A transformer's output can be tied to earth or left floating. The user decides by fitting or removing one conductor between two neighbouring wire terminals, from the front, with the covers on.

From the terminals' screw axes, measured outward:
- The screws are 18.5 mm apart. Each clamps from 4 mm behind its axis to 4 mm in front, against the underside of a bar 7.5 mm wide. Wires share the same clamps. A wall stands 4.2 mm behind the axes.
- From 6 to 13 mm out, a groove under each bar's line guides the part: 7.8 wide, 1.5 mm high.
- The cover's bowed face is up to 17 mm out. The joining piece stays outside it, within 22 mm.
- A plastic grip is moulded round the outer end.

It carries no current in service, but 160 A in an earth fault until a fuse clears. With both clamps open it must not drop out by itself. 20,000 a year are needed.

A flat U, blanked in one stroke from 1.2 mm brass C260 and tinned, needs no bending and lies flat against both bars, above the wires.

Its prongs are 7.5 mm wide, like the bars. The clamp's floor is flat over only 6.5 mm between its rounded corners, so without a wire it bears on the two lower edges of a prong and presses them straight up against the bar. At 24.5 mm overall they reach right through the clamps.

The bridge is 3.1 mm wide, 3.7 mm² in section. At 160 A that is 43 A/mm², which heats brass by some 40 K a second; a fuse clears far sooner.

To hold the loosened link, each prong has a pip 0.2 mm high on its inner edge, where it runs in the groove. The groove leaves only 0.15 mm there, so the pips push the prongs apart by 0.05 mm each. That is a light hold and depends on the moulded groove, so it should be tried on first parts. All corners have a 0.6 mm radius.

The part in CadQuery (millimetres):

```python
"""Earth link. X = 0 is the bridge's outer edge, 20.5 mm out from the screw axes; the prongs point to -X."""

import cadquery as cq

PLAY = 0.25
PITCH = 18.5
CAGE_T = 1.5
CAGE_W = 11
BAR_W = CAGE_W - 2 * (CAGE_T + PLAY)
LINK_L = 24.5
LINK_T = 1.2
LINK_R = 0.6
BRIDGE_W = 3.1
PIP_X = (-13.5, -10.5)
PIP_H = 0.2


def link_outline():
    """A flat U with a prong for each of two neighbouring terminals."""
    outer, inner = (PITCH + BAR_W) / 2, (PITCH - BAR_W) / 2
    pip = [(PIP_X[0] - 1, inner), *[(x, inner - PIP_H) for x in PIP_X], (PIP_X[1] + 1, inner)]
    side = [(0, outer), (-LINK_L, outer), (-LINK_L, inner), *pip, (-BRIDGE_W, inner)]
    return side + [(x, -y) for x, y in side[::-1]]


result = (
    cq.Workplane("XY")
    .workplane(offset=-LINK_T / 2)
    .polyline(link_outline())
    .close()
    .extrude(LINK_T)
    .edges("|Z")
    .fillet(LINK_R)
)
```
